- Carries the three-phase winding of a small rotating exciter, which feeds an alternator's field.
- Hub: seat Ø100 mm, 75 mm long, with a shoulder at its rear end as the datum.
- Exciter stator: 12 poles, bore 242 mm, covering the 60 mm ahead of the shoulder. Air gap 1 mm.
- Winding: one slot for each pole and phase. Each slot holds ten conductors of five 1.4 mm wires, under a 2 mm wedge. The copper lies between 94 and 114 mm from the axis.
- Current: 43 A at 150 Hz.
- Torque in a short circuit: 24 kW / 157 rad/s = about 150 N m.
- Speed: 1,500 rpm, 2,250 rpm at worst.
- 500 a year are needed.

Twelve poles and three phases make 36 slots. The flux alternates at 150 Hz, so the core is a stack of thin sheets: 0.5 mm M400-50A, stamped and interlocked, 60 mm long and Ø240 mm. An epoxy coat insulates the slots.

Each slot is 8 mm wide. Its copper is 10 x 5 x 1.54 = 77 mm² in 8 x 20 mm, a fill of 48 %, which leaves room for enamel and coat. The sides are parallel, so the teeth are narrowest at the slot's floor, where 2π x 94 / 36 − 8 = 8.4 mm remains.

The mouth is 2.5 mm wide. The 1.4 mm wires pass through it, while lips 4 mm thick keep wedge and copper in at speed.

The bore is ground to 99.9 mm and shrunk on. It has to hold only 150 N m / 0.05 m = 3,000 N by friction, so the core has no key.

The model, in CadQuery:

```python
"""Exciter rotor core."""

import cadquery as cq

PRESS = 0.1
EXC_L = 60
EXC_BORE_R = 121
EXC_GAP = 1
ARM_SLOTS = 36
ARM_SLOT_W = 8
ARM_SLOT_R0 = 94
ARM_SLOT_R1 = 116
ARM_SLOT_CORNER = 2
EXC_SEAT_R = 50


slots = (
    cq.Workplane("XY")
    .polarArray((ARM_SLOT_R0 + ARM_SLOT_R1) / 2, 0, 360, ARM_SLOTS)
    .rect(ARM_SLOT_R1 - ARM_SLOT_R0, ARM_SLOT_W)
    .extrude(EXC_L)
    .edges("|Z")
    .fillet(ARM_SLOT_CORNER)
)

openings = (
    cq.Workplane("XY")
    .polarArray(ARM_SLOT_R1 + 2, 0, 360, ARM_SLOTS)
    .rect(8, 2.5)
    .extrude(EXC_L)
)

result = (
    cq.Workplane("XY")
    .circle(EXC_BORE_R - EXC_GAP)
    .circle(EXC_SEAT_R - PRESS / 2)
    .extrude(EXC_L)
    .cut(slots)
    .cut(openings)
)
```
